In a closed 39 g quadcopter the Wi-Fi chip gives off up to 0.9 W. This part takes the heat from it and carries it toward the tail, where air moves. Every gram costs flight time.

Origin on the floor under the craft's centre; y rearward, z up.

- Chip: 5.8 x 6.0 mm at (-0.3, -5.6), top z 20.5. A soft pad, 5 x 6 x 1.2 mm free, lies on it and needs about a quarter of its thickness squeezed out.
- Canopy bridges above: undersides z 21.6, at y -10.2 to -6.8, 5.0 to 8.4, and 20.6 to 24.6.
- Pegs 1.4 mm thick hang from the canopy at (4.2, -8.3) and (-4.2, 7.6).
- A 3.2 mm screw boss stands at (6.7, 24.4), and a sensor's holder begins at x 6.4.
- Air passes behind y 25.
- The tail lamp's light guide, 1.6 mm thick, hangs at (0, 26.2) and reaches below the bridges.
- Quantity: 100,000 a year.

A flat strip taped under the bridges leads from the chip toward the tail. With 0.05 mm transfer tape and 0.2 mm of metal its underside is at z 21.35, which leaves the pad 0.85 mm: a squeeze of 29 %, a little over the quarter.

Nearly pure aluminium, 1050-H14, conducts better than the stronger alloys, and no strength is needed. The strip weighs 453 mm² x 0.2 mm x 2.7 g/cm³ = 0.24 g. Copper would conduct about 1.7 times better but weigh 0.8 g.

The full width, y -10.5 to 22.5, covers the chip and stops 0.3 mm short of the screw boss. A strip that ended there would miss the moving air by 2.5 mm. So a tongue 9 mm wide, x -4.5 to 4.5, runs on to y 30, with a 2.6 mm hole at (0, 26.2) for the light guide; it passes the boss by 0.6 mm and adds 0.03 g. The 12 mm width stays clear of the sensor's holder. Two 1.6 mm holes let the pegs through. One stroke of a compound die cuts holes and outline.

From chip to tongue the strip resists with 0.028 m / (229 W/mK x 2.4 mm²) = 51 K/W. The tongue's first 2.5 mm, up to the moving air, add 6 K/W, which makes 57 K/W. The chip's temperature has to be measured.

CAD program (FreeCAD, mm):

```python
"""Heat spreader. x and y are the craft's; z = 0 is the strip's underside, 21.35 above the floor."""

import FreeCAD as App
import Part
from FreeCAD import Vector

PEG_D, CEMENT = 1.4, 0.1  # the canopy's pegs, and the gap all round them
WIFI_HOLDS = [(4.2, -8.3), (-4.2, 7.6)]
SPREADER_X, SPREADER_Y, SPREADER_T, SPREADER_CORNER = 6.0, (-10.5, 22.5), 0.2, 1.0  # aluminium, under the canopy's bridges
TONGUE_X, TONGUE_Y = 4.5, (20.0, 30.0)  # from within the strip, past the screw boss, into the moving air
TAIL_LAMP, GUIDE_HOLE = (0, 26.2), 2.6  # the lamp's light guide hangs through the tongue


def rounded_plate(half_x, y):
    plate = Part.makeBox(2 * half_x, y[1] - y[0], SPREADER_T, Vector(-half_x, y[0], 0))
    corners = [e for e in plate.Edges if e.BoundBox.ZLength > SPREADER_T / 2]
    return plate.makeFillet(SPREADER_CORNER, corners)


spreader = rounded_plate(SPREADER_X, SPREADER_Y).fuse(rounded_plate(TONGUE_X, TONGUE_Y))
holes = [Part.makeCylinder(PEG_D / 2 + CEMENT, SPREADER_T, Vector(x, y, 0)) for x, y in WIFI_HOLDS]
holes.append(Part.makeCylinder(GUIDE_HOLE / 2, SPREADER_T, Vector(*TAIL_LAMP, 0)))

result = spreader.cut(holes).removeSplitter()
Part.show(result)
```
